A robot's yoke is open on its left side, where the harness crosses the shoulder joint. The opening needs a cover. Positions are (behind, above) the shoulder axis, in mm, on the flat seam.

- The seam's rim is a 57.5 mm radius round the axis at the top. Its front edge passes (-34, -61) and (-21, -94), its rear edge (78, -40) and (94, -84). It ends on a ledge at -146, from -15 to 115.
- The yoke has M3 threads at (-5.3, 50.2), (-49, -12.2), (48.8, 13.1), (-28, -60), (71, -38), (-7, -140) and (107, -140).
- The harness and its clamp stand up to 18 mm out of the seam, round (22, -24).
- Offer two M4 threads for outside cable clips.
- Keep out dust and splashes. Knocks are likely.
- 300 a year, with about 4,000 euros for tooling.

A deep, curved shell that takes knocks, at 300 a year and with little tooling money, suits a sand casting in A356. It is cast open side down, and the seam is then milled flat so that sealant can close it. The seven screw bosses inside are up to 27 mm deep as cast, and with straight sides they would tear the sand. So they widen by 1.5° toward the crown, which is 0.7 mm a side over that depth, and still leave over 3 mm of metal round the screw pockets.

The wall is 3.5 mm. The outside is crowned across and stands 28.5 mm out at its highest. That leaves 25 mm inside there, enough for the harness clamp.

Each M3 screw sits in a 10 mm wide pocket that is open to the edge, with 4 mm of metal under its head. Four of the 3 mm high cap heads lie sunk, and the one at (-28, -60) is level with the skin at its outer edge. The two lowest stand up to 2 mm out of the skin at their outer edge, where it curves away, so a knock can meet them. These three screws must have button heads instead, which are 1.65 mm high and stay under the skin. The model still lacks them, as it draws no screws. A key reaches all seven straight from the side. The two lowest pockets also open downward. The foot stays 0.5 mm off the ledge, so the cover seats on its seam alone. Two M4 holes, 37 mm apart, go through the flank for clips, and need set screws while unused.

The part in OpenSCAD (millimetres):

```openscad
/*
Left shoulder cover, drawn in its place on the robot: y runs to the rear, z up, and the left side is at -x.

The shoulder axis runs along x at y = -50, z = 340, and the seam lies at x = -72. The right cover is built first, then mirrored.
*/

$fn = 96;

J2 = [-50, 340]; // y, z
STOCK = 2; // on cast faces that are machined
DRAFT = 1.2; // on square sides of the castings, so that the patterns draw
COVER_DRAFT = 1.5; // on the foot and the bosses
COVER_WALL = 3.5;
LEAD = 0.5; // lead-in of seats
CLEAR_3 = 3.4;
ARC_STEPS = 32;

function step(point, angle, distance) = point + distance * [cos(angle), sin(angle)];
function heading(a, b) = atan2(b.y - a.y, b.x - a.x);
function unit(v) = v / norm(v);

TURNTABLE_R = 97.5;
YOKE_BOTTOM = 175;
CHEEK_R = 59;
COVER_SEAM = 72;
COVER_FOOT = 194;
YOKE_X = 100;
BULGE_R = 312;
FLARE = [[TURNTABLE_R - 0.2, 207], [112.5, 279], [176, 410]]; // r, z
YOKE_FRONT = [[-85, 279], [-72, 246], [-67.5, 212]];
YOKE_REAR = [[29, 300], [45, 256], [72, 214]];
CROWN_SCREW_R = 50.5;
CROWN_SCREW_ANGLES = [96, 194, 15];
// Each screw with its way out
SHOULDER_SCREWS = concat(
    [for (a = CROWN_SCREW_ANGLES) [step(J2, a, CROWN_SCREW_R), a]],
    [[[-78, 280], 205], [[21, 302], 20], [[-57, 200], 180], [[57, 200], 0]]
);
SHOULDER_POCKET = 10;
SHOULDER_POCKET_FLOOR = 76;
SHOULDER_TAPS = [[-42, 306], [-6, 316]];

function circumcentre(a, b, c) =
    let (u = b - a, v = c - a, uu = u * u, vv = v * v)
    a + [v.y * uu - u.y * vv, u.x * vv - v.x * uu] / (2 * cross(u, v));

// Points of the arc (less than a half turn) through three points
function arc(p) =
    let (
        m = circumcentre(p[0], p[1], p[2]),
        a = p[0] - m,
        c = p[2] - m,
        start = heading(m, p[0]),
        sweep = atan2(cross(a, c), a * c)
    )
    [for (i = [0 : ARC_STEPS]) step(m, start + sweep * i / ARC_STEPS, norm(a))];

// Direction from the cheek's centre to where a tangent from the point touches it
function tangent_angle(point, hand) =
    heading(J2, point) + hand * acos(CHEEK_R / norm(point - J2));

// A counterclockwise outline with all its sides moved inward
function inset(points, by) =
    let (n = len(points))
    [for (i = [0 : n - 1])
        let (
            a = unit(points[i] - points[(i + n - 1) % n]),
            b = unit(points[(i + 1) % n] - points[i])
        )
        points[i] + by * [-a.y - b.y, a.x + b.x] / (1 + a * b)];

function yoke_outline() =
    let (
        rear = tangent_angle(YOKE_REAR[0], 1),
        front = tangent_angle(YOKE_FRONT[0], -1) + 360,
        steps = 3 * ARC_STEPS
    )
    concat(
        [for (i = [0 : steps]) step(J2, rear + (front - rear) * i / steps, CHEEK_R)],
        arc(YOKE_FRONT),
        [[YOKE_FRONT[2].x, 150], [YOKE_REAR[2].x, 150]],
        arc([YOKE_REAR[2], YOKE_REAR[1], YOKE_REAR[0]])
    );

// Places children drawn in y, z at x, with their height along x
module side_view(x) {
    translate([x, 0, 0]) rotate([90, 0, 90]) children();
}

// A side view extruded from x = 0, narrowing by the draft
module across(outline, half_width) {
    n = len(outline);
    end = inset(outline, half_width * tan(DRAFT));
    polyhedron(
        points = concat(
            [for (p = outline) [0, p.x, p.y]],
            [for (p = end) [half_width, p.x, p.y]]
        ),
        faces = concat(
            [[for (i = [0 : n - 1]) i], [for (i = [n - 1 : -1 : 0]) n + i]],
            [for (i = [0 : n - 1]) [i, n + i, n + (i + 1) % n]],
            [for (i = [0 : n - 1]) [i, n + (i + 1) % n, (i + 1) % n]]
        )
    );
}

// Cheek and cover as one body: the side view, flared up from the turntable and crowned across
module shoulder_body(wall, floor_z) {
    flare = [for (k = [0 : 2]) FLARE[k] - [wall * (1 + 0.06 * k), 0]];
    intersection() {
        across(inset(yoke_outline(), wall), YOKE_X + 2);
        // Only the sector that holds the cover
        rotate([0, 0, -60])
            rotate_extrude(angle = 120, $fn = 240)
                polygon(concat(arc(flare), [[0, flare[2].y], [0, floor_z], [flare[0].x, floor_z]]));
        translate([YOKE_X + 0.5 - BULGE_R, 0, 140])
            cylinder(h = 280, r = BULGE_R - wall, $fn = 720);
    }
}

// All that lies beyond the right cover's seam and above its foot
module cover_side(x, z) {
    rotate([90, 0, 0])
        linear_extrude(height = 300, center = true)
            polygon([[x, z], [120, z + (120 - x) * tan(COVER_DRAFT)], [120, 450], [x, 450]]);
}

// A boss round each screw, run outward into the wall
module bosses(radius, start, end) {
    height = end - start;
    narrowing = height * tan(COVER_DRAFT);
    for (s = SHOULDER_SCREWS)
        side_view(start) hull() {
            translate(s[0])
                cylinder(h = height, r1 = radius - narrowing, r2 = radius);
            translate(step(s[0], s[1], 8))
                cylinder(h = height, r1 = radius + 1 - narrowing, r2 = radius + 1);
        }
}

// The cover; with wall, the room inside it
module shoulder_cover_body(wall) {
    difference() {
        intersection() {
            shoulder_body(wall, YOKE_BOTTOM - 8);
            cover_side(COVER_SEAM - STOCK - (wall > 0 ? 1 : 0), COVER_FOOT + 0.5 + wall);
        }
        // The bosses widen toward the crown, so that the pattern draws
        if (wall > 0)
            bosses(SHOULDER_POCKET / 2 + 4, 66, 104);
    }
}

module shoulder_cover_casting() {
    difference() {
        shoulder_cover_body(0);
        shoulder_cover_body(COVER_WALL);
    }
}

module shoulder_cover_cuts() {
    // these two pockets open to the foot as well
    feet = [for (i = [5, 6]) [SHOULDER_SCREWS[i][0], 270]];

    // Seam, milled right across
    translate([COVER_SEAM - 20, -600, -600]) cube([20, 1200, 1200]);

    // Screw holes
    for (s = SHOULDER_SCREWS)
        side_view(COVER_SEAM - LEAD) translate(s[0])
            cylinder(h = SHOULDER_POCKET_FLOOR - COVER_SEAM + 1 + LEAD, d = CLEAR_3);

    // Edge pockets
    for (s = concat(SHOULDER_SCREWS, feet))
        side_view(SHOULDER_POCKET_FLOOR) hull()
            for (p = [s[0], step(s[0], s[1], 14)])
                translate(p) cylinder(h = 26, d = SHOULDER_POCKET);

    // M4 threads through the crown
    for (p = SHOULDER_TAPS)
        side_view(YOKE_X + 0.5 - 8.5) translate(p)
            cylinder(h = 8.5 + LEAD, d = 4);
}

module right_shoulder_cover() {
    difference() {
        shoulder_cover_casting();
        shoulder_cover_cuts();
    }
}

mirror([1, 0, 0]) right_shoulder_cover();
```
